- Last gear and output shaft of a steering servo. Datum: its axis, and z 0 at the top of the lower bush.
- Bush: bore 5.01, z -2.5 to 0. Ball bearing: bore 6, z 11.05 to 14.05.
- Driven by a 13-tooth pinion, module 0.4, shift +0.3, 11 mm away toward -x, z 4 to 8.4. Ratio 3.23:1.
- On the pinion's axis also turn wheels of 15.4 mm (z 0.6 to 1.5) and 14.8 mm (z 8.4 to 10.4).
- The steering arm needs the standard 25-tooth spline, 5.9 mm, z 15.4 to 18.4, and an M3 screw from above.
- A sensor key, 2.5 x 2.1 with prongs sprung to 2.28, reaches up to z 0.2.
- Fixed blocks, from z 8.25 up and radius 5.2 out, must stop the arm at 130 degrees from +x. Their faces lie parallel to the lines at 94 degrees either side of +x, and 1.25 mm beyond them.
- Stall: 0.94 N m; 51 N sideways at z 11.3.
- 100,000 a year, greased.

Spline, sensor slot, gear and stop belong on one shaft, and 100,000 a year pay for a mould. The part is metal injection moulded in 42CrMo4. The teeth are then hobbed, the thread tapped, and journal and bearing seat ground after tempering.

The ratio gives 42 teeth. The wheel is 3.8 mm thick, which leaves 0.6 mm under the 14.8 mm wheel. Its underside is recessed to an even web, and the shaft is cored through, since moulded metal wants even sections.

Below the wheel the neck is 6 mm, which passes the 15.4 mm wheel by 0.29 mm. The journal is 4.98 mm; the bearing seat is 5.98 mm, so the bearing slides on.

A 2.5 mm stop pin stands on the wheel at radius 5.8. The spline is clocked 36 degrees from it, which turns the stop of the pin's centre at 94 degrees into an arm stop at 130. The slot is 2.2 mm wide, so the sensor's prongs stay sprung. Torsion at the spline's root is about 34 MPa.

The model, in CadQuery:

```python
"""Output gear, drawn finished. As moulded it has a plain rim, stock on journal and seat, and no thread.

z = 0 is the journal's lower end, at z -2.4 in the brief. CENTRE_BOSS_Z, WHEEL_Z and OUTPUT_Z count from the servo's cover, 23 below the brief's z 0.
"""

import math
import cadquery as cq

LEAD_IN, ROOT_R = 0.3, 0.4  # chamfer at each mouth, radius in inside corners
CENTRE_BOSS_Z = 23.4
STAGES = [(0.3, 10, 50), (0.3, 11, 49), (0.3, 12, 48), (0.4, 13, 42)]  # module, pinion, wheel; from the motor on
SHIFT, BACKLASH = 0.3, [0.03, 0.03, 0.015, 0.015]  # pinions +, wheels -; backlash a gear, by stage: 0.9 degrees at the output with all play
FACE_GAP, HUB_PLAY, HUB_OUT = 0.6, 0.1, 0.1
WHEEL_FACE, OUTPUT_FACE = {1: 0.9, 2: 1.3}, 3.8
WHEEL_Z = {1: CENTRE_BOSS_Z + HUB_PLAY + HUB_OUT}  # undersides; 4 is the output wheel
WHEEL_Z[2] = WHEEL_Z[1] + WHEEL_FACE[1] + FACE_GAP
WHEEL_Z[4] = WHEEL_Z[2] + WHEEL_FACE[2] + FACE_GAP
OUTPUT_Z, OUTPUT_L = 20.6, 20.8
JOURNAL_D, JOURNAL_L, NECK_D = 4.98, 2.5, 6
OUTPUT_WHEEL_Z = WHEEL_Z[4] - OUTPUT_Z
COLLAR_D, COLLAR_Z, SEAT_Z = 6.8, 13.3, 16.3
SEAT_D = 5.98  # the bearing slides on, so that closing the case puts no load on its balls
SPLINE_D, SPLINE_ROOT_D, SPLINE_TEETH, SPLINE_LAND, SPLINE_Z = 5.9, 5.4, 25, 0.11, 17.7  # standard 25T servo spline: 90 degree V serration
TAP_D, TAP_DEPTH, TAP_CORE_D, TAP_CORE_DEPTH = 3, 6, 2.5, 10.6
SLOT_L, SLOT_W, SLOT_DEPTH, SLOT_CORE_D = 2.7, 2.2, 3, 2
SLOT_MOUTH_D, TAP_MOUTH_D = 3.6, 3.4
WEB_HUB_D, WEB_RIM_D, WEB_RECESS = 7, 13, 1.2
STOP_R, STOP_PIN_D, STOP_PIN_H, STOP_PIN_ROOT_R = 5.8, 2.5, 2.3, 0.25  # the stop pin is moulded on the wheel
HORN_CLOCK = 2.5 * 360 / SPLINE_TEETH  # from the stop pin to the arm


def tip_d(module, teeth, shift):
    return module * (teeth + 2 + 2 * shift)


def root_d(module, teeth, shift):
    return module * (teeth - 2.5 + 2 * shift)


def tooth_form(module, teeth, shift, backlash, z, angle=20):
    """An involute gear's outline at height z with a tooth on +x; the flanks run radially below the base circle."""
    alpha, pitch_r = math.radians(angle), module * teeth / 2
    base_r = pitch_r * math.cos(alpha)
    root_r, tip_r = root_d(module, teeth, shift) / 2, tip_d(module, teeth, shift) / 2
    middle_r = (base_r + tip_r) / 2
    thickness = module * (math.pi / 2 + 2 * shift * math.tan(alpha)) - backlash

    def involute(a):
        return math.tan(a) - a

    def flank(r, k, side):
        half = thickness / (2 * pitch_r) + involute(alpha) - involute(math.acos(min(base_r / r, 1)))
        turn = 2 * math.pi * k / teeth + side * half
        return r * math.cos(turn), r * math.sin(turn)

    outline = cq.Workplane("XY", origin=(0, 0, z)).moveTo(*flank(root_r, 0, -1))
    for k in range(teeth):
        if k > 0:
            outline = outline.lineTo(*flank(root_r, k, -1))
        outline = (
            outline.lineTo(*flank(base_r, k, -1))
            .threePointArc(flank(middle_r, k, -1), flank(tip_r, k, -1))
            .lineTo(*flank(tip_r, k, 1))
            .threePointArc(flank(middle_r, k, 1), flank(base_r, k, 1))
            .lineTo(*flank(root_r, k, 1))
        )
    return outline.close()


def turned(points):
    """A closed outline in the xz plane, revolved about z."""
    return cq.Workplane("XZ").polyline(points).close().revolve(360, (0, 0, 0), (0, 1, 0))


def spline_corners(phase=0.0):
    """The serration's outline, with a tooth at the angle phase."""
    pitch, corners = 2 * math.pi / SPLINE_TEETH, []
    for k in range(SPLINE_TEETH):
        for d, middle in ((SPLINE_D, k), (SPLINE_ROOT_D, k + 0.5)):
            for side in (-1, 1):
                turn = math.radians(phase) + middle * pitch + side * SPLINE_LAND / d
                corners.append((d / 2 * math.cos(turn), d / 2 * math.sin(turn)))
    return corners


wheel_top = OUTPUT_WHEEL_Z + OUTPUT_FACE

# journal, neck past the first wheel, collar under the bearing, bearing seat
gear = turned([
    (0, 0), (JOURNAL_D / 2, 0), (JOURNAL_D / 2, JOURNAL_L), (NECK_D / 2, JOURNAL_L), (NECK_D / 2, OUTPUT_WHEEL_Z),
    (COLLAR_D / 2, OUTPUT_WHEEL_Z), (COLLAR_D / 2, COLLAR_Z), (SEAT_D / 2, COLLAR_Z), (SEAT_D / 2, SEAT_Z),
    (SPLINE_D / 2, SEAT_Z + LEAD_IN), (SPLINE_D / 2, SPLINE_Z), (0, SPLINE_Z),
]).faces("<Z").edges().chamfer(LEAD_IN)

# wheel, cored to an even web, with the stop pin on top
module, _, teeth = STAGES[3]
wheel = tooth_form(module, teeth, -SHIFT, BACKLASH[3], OUTPUT_WHEEL_Z).extrude(OUTPUT_FACE)
web = turned([
    (NECK_D / 2, OUTPUT_WHEEL_Z), (WEB_HUB_D / 2, OUTPUT_WHEEL_Z + WEB_RECESS),
    (WEB_RIM_D / 2 - ROOT_R, OUTPUT_WHEEL_Z + WEB_RECESS), (WEB_RIM_D / 2, OUTPUT_WHEEL_Z),
])
stop_pin = (
    cq.Workplane("XY", origin=(STOP_R, 0, wheel_top))
    .circle(STOP_PIN_D / 2)
    .extrude(STOP_PIN_H)
    .faces(">Z").edges().chamfer(LEAD_IN)
)
gear = gear.union(wheel).cut(web).union(stop_pin)
gear = (
    gear.edges("%CIRCLE")
    .edges(cq.selectors.BoxSelector((-1, -1, wheel_top - 0.01), (STOP_R + 1, 1, wheel_top + 0.01)))
    .fillet(STOP_PIN_ROOT_R)
)

# serration for the horn
spline = (
    cq.Workplane("XY", origin=(0, 0, SPLINE_Z))
    .polyline(spline_corners(HORN_CLOCK))
    .close()
    .extrude(OUTPUT_L - SPLINE_Z)
)
edge_break = turned([
    (SPLINE_D / 2 - LEAD_IN, OUTPUT_L), (SPLINE_D / 2 + LEAD_IN, OUTPUT_L), (SPLINE_D / 2 + LEAD_IN, OUTPUT_L - 2 * LEAD_IN),
])
gear = gear.union(spline).cut(edge_break)

# cored through: thread for the horn screw above, slot for the potentiometer's key below
bore = turned([
    (0, 0), (SLOT_MOUTH_D / 2, 0), (SLOT_CORE_D / 2, (SLOT_MOUTH_D - SLOT_CORE_D) / 2),
    (SLOT_CORE_D / 2, OUTPUT_L - TAP_CORE_DEPTH), (TAP_CORE_D / 2, OUTPUT_L - TAP_CORE_DEPTH),
    (TAP_CORE_D / 2, OUTPUT_L - TAP_DEPTH), (TAP_D / 2, OUTPUT_L - TAP_DEPTH),
    (TAP_D / 2, OUTPUT_L - (TAP_MOUTH_D - TAP_D) / 2), (TAP_MOUTH_D / 2, OUTPUT_L), (0, OUTPUT_L),
])
slot = cq.Workplane("XY").box(SLOT_L, SLOT_W, SLOT_DEPTH, centered=(True, True, False))

result = gear.cut(bore).cut(slot)
```
